- Job: takes the motor's torque into the cross shaft of a powered hand mobiliser, at half the motor's speed.
- Datum: the inward face of the shaft's ball bearing. Its inner ring is 7.5 mm outside.
- Shaft: 6 mm, with a flat 2.5 mm from its axis. The flat ends 6.7 mm from the datum, and the shaft is fully round beyond.
- Motor pinion: hardened steel, 20 teeth, module 0.5, 20° pressure angle, axis 15 mm away. Its teeth run from 2.65 to 10.25 mm.
- Bracket: a wall ends at 2.5 mm, with an 11 mm hole round the shaft. The next wall starts at 9.5 mm.
- Load: 0.72 N m at 9 rpm, in both directions, greased.
- The wheel must stay in place along the shaft.
- 200 a year.

Half speed at 15 mm centres fixes 40 teeth, 20 mm on the pitch circle. The tooth force is 0.72 / 0.010 = 72 N. On a 4 mm face that is 72 / (4 × 0.5 × 0.39) = 92 MPa, light work for 42CrMo4. I harden it because its pinion is hard.

The blank is turned, the bore broached with its flat, and the teeth hobbed. The bore is 6.05 mm, as it moves by about 0.05 mm in the quench.

A 7.5 mm hub, 2.65 mm long, passes through the wall's hole and meets only the bearing's inner ring. It holds the teeth 0.15 mm off the wall. With the 4 mm face the wheel is 6.65 mm long, so it sits between the bearing and the end of the shaft's flat with 0.05 mm of play and needs no screw. A 0.5 mm fillet at the hub's root guards against quench cracks.

The part in CadQuery (millimetres):

```python
"""Shaft wheel. z = 0 is the teeth's face away from the bearing, 6.65 mm from the datum; z runs toward the bearing."""

import math
import cadquery as cq

MODULE, BACKLASH, PRESSURE_ANGLE = 0.5, 0.02, 20  # backlash off each gear; the teeth run in PTFE grease, NLGI 2
SHAFT_WHEEL_TEETH = 40
MOTOR_GEAR_W = 4
FLAT = 0.5  # depth of the flats on round shafts
BORE_PLAY = 0.05  # a broached bore moves so much in the quench
INNER_HUB_D = 7.5
INNER_HUB_L = 2.65
ROOT_R = 0.5  # between hub and gear, against cracks in the quench
SHAFT_D = 6


def polar(r, angle):
    return r * math.cos(math.radians(angle)), r * math.sin(math.radians(angle))


def teeth_outline(teeth, backlash=BACKLASH):
    """Involute spur gear with a tooth on +x."""
    pitch, alpha = MODULE * teeth / 2, math.radians(PRESSURE_ANGLE)
    base, tip, root = pitch * math.cos(alpha), pitch + MODULE, pitch - 1.25 * MODULE
    foot = max(base, root)

    def half(r):
        roll = math.acos(min(base / r, 1))
        return math.degrees((math.pi * MODULE / 2 - backlash) / (2 * pitch) + math.tan(alpha) - alpha - math.tan(roll) + roll)

    outline = cq.Workplane("XY").moveTo(*polar(root, -half(foot)))
    for k in range(teeth):
        a = 360 * k / teeth
        if k:
            outline = outline.lineTo(*polar(root, a - half(foot)))
        if foot > root:
            outline = outline.lineTo(*polar(foot, a - half(foot)))
        outline = (
            outline.threePointArc(polar(pitch, a - half(pitch)), polar(tip, a - half(tip)))
            .threePointArc(polar(tip, a), polar(tip, a + half(tip)))
            .threePointArc(polar(pitch, a + half(pitch)), polar(foot, a + half(foot)))
        )
        if foot > root:
            outline = outline.lineTo(*polar(root, a + half(foot)))
    return outline.close()


def hub(d, start, end, root_r=ROOT_R):
    """A hub or journal, with its fillet on the gear's face."""
    return (
        cq.Workplane("XZ")
        .moveTo(0, start)
        .lineTo(0, end)
        .lineTo(d / 2, end)
        .lineTo(d / 2, start + root_r)
        .tangentArcPoint((d / 2 + root_r, start), relative=False)
        .close()
        .revolve(360, (0, 0, 0), (0, 1, 0))
    )


def hub_gear(teeth, width, hub_d, hub_l, bore, root_r=ROOT_R, backlash=BACKLASH, play=BORE_PLAY):
    """A gear for a shaft with a flat, which faces +x, as a tooth does."""
    bore_r = (bore + play) / 2
    flat_x = bore_r - FLAT
    flat_y = math.sqrt(bore_r**2 - flat_x**2)
    shaft_bore = (
        cq.Workplane("XY")
        .moveTo(flat_x, flat_y)
        .threePointArc((-bore_r, 0), (flat_x, -flat_y))
        .close()
        .extrude(width + hub_l)
    )
    return (
        teeth_outline(teeth, backlash)
        .extrude(width)
        .union(hub(hub_d, width, width + hub_l, root_r))
        .cut(shaft_bore)
    )


SHAFT_WHEEL = (SHAFT_WHEEL_TEETH, MOTOR_GEAR_W, INNER_HUB_D, INNER_HUB_L, SHAFT_D)

result = hub_gear(*SHAFT_WHEEL)
```
